Job: a level shelf that backs the top of a small robot's front bumper and holds the feet of its chest plate. Datum: the centre plane (x) and the bumper plate's rear face (y, rearward).

- Two upright chassis walls, x 62 to 68, each with a slot 3.2 mm high, from the wall's front edge at y 13 back to y 23.1. The shelf goes in from the side before the second wall closes.
- Bumper plate, 3 mm thick, reaching x 87, with notches 22.2 mm wide in its top edge for x 37 to 59 on both sides.
- Chest feet, x 40 to 56 on both sides, 3 mm thick, leaning back 11°. Within the shelf's height they take up y 1.7 to 5.3.
- Rubber belts run from x 71 outward, behind y 21.

A table leg may push the bumper rearward with 100 N at x 77.5, at shelf height. 100 a year.

The corner load acts 9.5 mm outside the walls, so the shelf needs ears there. Each is 12 mm deep at the wall and tapers to 5 mm near x 84, well in front of the belt. At the root, 100 N × 9.5 mm on a 3 × 12 mm section gives 13 MPa, against about 70 for cast acrylic.

3 mm sheet fits the walls' slots, and the laser cuts all openings in one go. In the slots the shelf is 23 mm deep. Between the walls it goes on to 28 mm, and these last 5 mm fit between their inner faces, so it can't shift sideways.

Two noses, 22 mm wide and 3 mm long, enter the bumper plate's notches, with tips chamfered by 0.6 mm. They also help the chest feet: the openings for these leave only 1.6 mm to the front edge, and the nose in front makes that 4.6 mm.

CAD program (CadQuery, mm):

```python
"""Bumper shelf, drawn with its underside at z = 0. The bumper plate's rear face, the brief's y 0, lies at y = -123 here; SHELF_Z is the shelf's height in the robot."""

import math
import cadquery as cq

THIN, THICK, PLAY = 3, 6, 0.2  # sheets are measured and sorted to within 0.1
LEAD_IN = 0.6  # on the tips of tabs
SIDES = (1, -1)  # the robot's left, then its right
HALF = 62  # to the inner face of each chassis wall
BAY_IN = HALF + THICK
FLOOR_Y = (-123, 37)
BUMPER_Y = FLOOR_Y[0]
SHELF_Z, SHELF_REAR, SHELF_EAR, SHELF_NOSE = 48, -95, -100, (37, 59)
BRACE_X = 84
SHELF_BRACE = (12, 5)
CHEST, CHEST_LEAN = (-119, 60), 11
CHEST_FEET = (40, 56)


def cos(angle):
    return math.cos(math.radians(angle))


def tan(angle):
    return math.tan(math.radians(angle))


def outline(*points):
    """A sheet with that closed outline."""
    return cq.Workplane("XY").polyline(points).close().extrude(THIN)


def panel(u0, u1, v0, v1):
    return cq.Workplane("XY").center((u0 + u1) / 2, (v0 + v1) / 2).rect(abs(u1 - u0), abs(v1 - v0)).extrude(THIN)


def mortise(u0, u1, v0, v1):
    """The opening for a tab of that size."""
    return panel(min(u0, u1) - PLAY / 2, max(u0, u1) + PLAY / 2, min(v0, v1) - PLAY / 2, max(v0, v1) + PLAY / 2)


def tenon(root, tip, low, high):
    """A tab along y from root to tip, between low and high, with its tip chamfered."""
    (low, high), heel = sorted((low, high)), tip - math.copysign(LEAD_IN, tip - root)
    return outline((low, root), (low, heel), (low + LEAD_IN, tip), (high - LEAD_IN, tip), (high, heel), (high, root))


def bumper_brace(side, x, depths):
    """An ear that runs from x out behind the bumper's corner."""
    return outline(
        (side * x, BUMPER_Y),
        (side * x, BUMPER_Y + depths[0]),
        (side * (BRACE_X - 1), BUMPER_Y + depths[1]),
        (side * BRACE_X, BUMPER_Y + depths[1] - 1),
        (side * BRACE_X, BUMPER_Y),
    )


def chest_back(z):
    """The y of the chest plate's back at that height."""
    return CHEST[0] + (z - CHEST[1]) * tan(CHEST_LEAN) + THIN / cos(CHEST_LEAN)


part = panel(-HALF, HALF, BUMPER_Y, SHELF_REAR).union(panel(-BAY_IN, BAY_IN, BUMPER_Y, SHELF_EAR))
for side in SIDES:
    part = (
        part.union(bumper_brace(side, BAY_IN, SHELF_BRACE))
        .union(tenon(BUMPER_Y, BUMPER_Y - THIN, side * SHELF_NOSE[0], side * SHELF_NOSE[1]))
        .cut(mortise(side * CHEST_FEET[0], side * CHEST_FEET[1], chest_back(SHELF_Z) - THIN / cos(CHEST_LEAN), chest_back(SHELF_Z + THIN)))
    )

result = part
```
